- One of two charging contacts in the nose of a robotic mower. It meets a sprung contact of the charging station and passes up to 7 A at 33.6 V.
- Datum: axis of an M4 screw, on the flat top of the cover.
- The screw clamps the part and leads the current to a cable inside.
- The cover's front wall drops about 12 mm ahead of the screw; its upper edge is rounded.
- Two ribs on the cover, 14.4 mm apart, stand beside the screw.
- The station's contact arrives level from the front, 17 mm below the datum, up to 5 mm to either side, and presses with 5 N.
- Free room ahead: 30 mm from the screw.
- Rain, dew, fertiliser, daily docking for years.
- 30,000 a year.

The current has to come from a screw on top to a face at the front, so the contact is a simple angle: a strip 14 x 1 mm with one 90° bend. The width covers the 5 mm of side error with 2 mm to spare, and fits between the ribs, which keep it from turning.

The front leg is 26 mm long and reaches from 2 to 28 mm below the seat, so the station's contact lands near its middle. It stands about 3 mm clear of the wall, where rain can run off behind it. 5 N at 17.5 mm below the middle of the top leg's thickness gives 88 N mm there, or 38 MPa in the strip.

Phosphor bronze conducts, springs and resists weather. Nickel keeps the face clean and hard. Even beside the 4.3 mm hole 9.7 mm² remain for 7 A. At this number a stamping tool that pierces, shears and bends is the natural choice.

The model, in build123d:

```python
"""Contact. x points to the front; the screw's axis is at x = 8, and the flat top of the cover at z = 0."""

import math
from build123d import *

CONTACT_T = 1
CONTACT_W = 14
CONTACT_LEGS, CONTACT_HOLE_X, CONTACT_HOLE_D = [21, (-90, 2), 26], 8, 4.3


def polar(r, degrees):
    return r * math.cos(math.radians(degrees)), r * math.sin(math.radians(degrees))


def bent(legs, t, width):
    """A strip along x with its underside on z = 0: lengths, and bends (angle upward, inner radius) between them."""
    at, heading, low, high = Vector(0, 0), 0, [], []
    up = lambda angle: Vector(*polar(1, angle + 90))
    for leg in legs:
        if isinstance(leg, tuple):
            angle, r = leg
            r = r + t if angle > 0 else -r
            centre, turns = at + up(heading) * r, (heading, heading + angle / 2, heading + angle)
            low.append(Edge.make_three_point_arc(*(centre - up(a) * r for a in turns)))
            high.append(Edge.make_three_point_arc(*(centre - up(a) * (r - t) for a in turns)))
            at, heading = centre - up(turns[2]) * r, turns[2]
        else:
            end = at + Vector(*polar(leg, heading))
            low.append(Edge.make_line(at, end))
            high.append(Edge.make_line(at + up(heading) * t, end + up(heading) * t))
            at = end
    side = Face(Wire([*low, Edge.make_line(at, at + up(heading) * t), *high, Edge.make_line((0, t), (0, 0))]))
    return Solid.extrude(Plane.XZ.offset(-width / 2) * side, (0, -width, 0))


with BuildPart() as contact:
    add(bent(CONTACT_LEGS, CONTACT_T, CONTACT_W))
    with Locations((CONTACT_HOLE_X, 0)):
        Cylinder(CONTACT_HOLE_D / 2, 4 * CONTACT_T, mode=Mode.SUBTRACT)

result = contact.part
```
